- Foremost plate of an arc chute. It turns hot gas, which comes forward from the contacts below, up into the stack, and shields the plastic wall in front.
- Not connected to any conductor.
- Datum: centre of its fixing slots. Z up along the plate, Y rearward, X across. In the chute the plate's top leans 4.8° forward.
- Two laminate walls, 2 thick, inner faces at X ±41. Each has two slots, 2.2 wide and 9 high, at Z ±18.
- The next plates follow at 6.4 pitch in Y, each leaning 0.6° less, and span Z ±31.
- The casing's floor lies 49 below the datum, and its side walls at X ±43.9, close outside the laminate walls.
- It meets arcs and gas at each opening under load, and must not work loose.
- Quantity: 8000 a year.

The slots call for 2 mm sheet. Mild steel DC01 is magnetic, so it draws the arc as a splitter does, and it stands brief arcing. Nickel plating keeps it from rusting. At 8000 a year, a blanking and bending tool suits it.

The upright part fills the 82 mm between the walls and reaches up to Z 31, level with the next plates. Below them, at Z −37, the sheet bends rearward into a foot 30 mm long that falls at 14° from Y, which is 9° from level in the chute. It reaches under the first four plates, so gas running forward meets it and is led up between them. Its edge stays clear of the casing's floor.

Two straight tabs on each side, 8 mm wide, pass through the slots. Outside the walls their ends are spread to 11 mm, wider than the slot, so the horn is held without screws. The spread ends stand out 0.6 mm, which leaves 0.3 mm to the casing. The program shows them spread; the tool must blank the tabs 8 mm wide throughout and 2.8 mm long, and they are spread once both walls are on. The four free corners are rounded to 3 mm.

CAD program (CadQuery, mm):

```python
"""Arc horn. The foremost splitter. Like the others it is joined to no conductor; its foot turns the gas up into the stack and screens the casing's wall."""

import math
import cadquery as cq

BOTH = (-1, 1)
CHUTE_HALF = 41
CHUTE_WALL_T = 2
SPLITTER_T, SPLITTER_H, SPLITTER_TABS, SPLITTER_TAB, STAKE_W, STAKE_H = 2, 62, (-18, 18), 8, 11, 0.6


def bent(top, knee, length, degrees, thick, radius):
    """A bent sheet, from the middle line of its side view (y, z) and the inner radius."""
    slope = math.radians(degrees)
    half = thick / 2
    across = (-half * math.sin(slope), half * math.cos(slope))
    tip = (length * math.cos(slope), knee + length * math.sin(slope))
    rise = half * math.tan((math.pi / 2 + slope) / 2)
    sheet = (
        cq.Workplane("YZ")
        .polyline([
            (half, top),
            (half, knee + rise),
            (tip[0] + across[0], tip[1] + across[1]),
            (tip[0] - across[0], tip[1] - across[1]),
            (-half, knee - rise),
            (-half, top),
        ])
        .close()
        .extrude(CHUTE_HALF, both=True)
    )
    sheet = sheet.edges(cq.selectors.NearestToPointSelector((0, half, knee + rise))).fillet(radius)
    sheet = sheet.edges(cq.selectors.NearestToPointSelector((0, -half, knee - rise))).fillet(radius + thick)
    return sheet, tip


def tabs():
    """Two tabs a side, which pass through the chute's walls and are spread outside them."""
    outside = CHUTE_HALF + CHUTE_WALL_T
    places = [(0, z) for z in SPLITTER_TABS]
    tab = (
        cq.Workplane("YZ", origin=(CHUTE_HALF, 0, 0))
        .pushPoints(places)
        .rect(SPLITTER_T, SPLITTER_TAB)
        .extrude(CHUTE_WALL_T)
    )
    stake = (
        cq.Workplane("YZ", origin=(outside, 0, 0))
        .pushPoints(places)
        .rect(SPLITTER_T, STAKE_W)
        .extrude(STAKE_H)
    )
    return tab.union(stake)


top, knee = SPLITTER_H / 2, -37
horn, tip = bent(top, knee, 30, -14, SPLITTER_T, 2)

corners = [
    horn.edges(cq.selectors.NearestToPointSelector((s * CHUTE_HALF, y, z))).val()
    for s in BOTH
    for y, z in ((0, top), tip)
]
horn = horn.newObject(corners).fillet(3)

side = tabs()
result = horn.union(side).union(side.mirror("YZ"))
```
